- Keeps the lower eye of a shock absorber in the middle of a suspension arm's fork, so that the shock stands straight. One goes on either side of the eye.
- Datum: middle of the fork, along the bolt.
- The shock's eye is 8 mm wide and 12 mm across, so its faces lie at ±4.
- The fork's cheeks are clamped on a steel bush, 6 mm across and 24.35 long, through which the bolt passes. The spacer sits on this bush.
- The eye turns on the bush by some degrees as the arm swings, and must not be pinched.
- Stay within the eye's 12 mm diameter; a rocking beam passes close by.
- Side load is slight. Mud, water and grit get in.
- Four a vehicle, 600 a year.

The spacer only fills a gap, but it must not clamp the eye or rust onto the bush. A plain tube of stainless 303 does this: the steel cuts freely and resists mud. It is drilled, turned and parted off from bar, then tumbled to take off the burrs.

The length decides the fit. Between the eye and the end of the bush there is (24.35 - 8) / 2 = 8.17 mm on each side. I make the spacer 8.05 mm long, so the eye keeps about 0.25 mm of play in all while the cheeks clamp on the bush.

The bore is 6.2 mm and slides over the 6 mm bush by hand. The outside is 8 mm. This leaves a wall of 0.9 mm, enough for a slight side load, and keeps the spacer 2 mm inside the eye's edge all round, clear of the beam.

CAD program (CadQuery, mm):

```python
"""Eye spacer. z = 0 is the end next to the eye, about 4.1 from the middle of the fork; z points to the cheek."""

import cadquery as cq

FORK_W = 24.8
SLEEVE_D = 8
EYE_W = 8
EYE_BUSH = 6

EYE_SPACER_L = (FORK_W - EYE_W) / 2 - 0.35
outside = SLEEVE_D
inside = EYE_BUSH + 0.2
length = EYE_SPACER_L

result = cq.Workplane("XY").circle(outside / 2).circle(inside / 2).extrude(length)
```
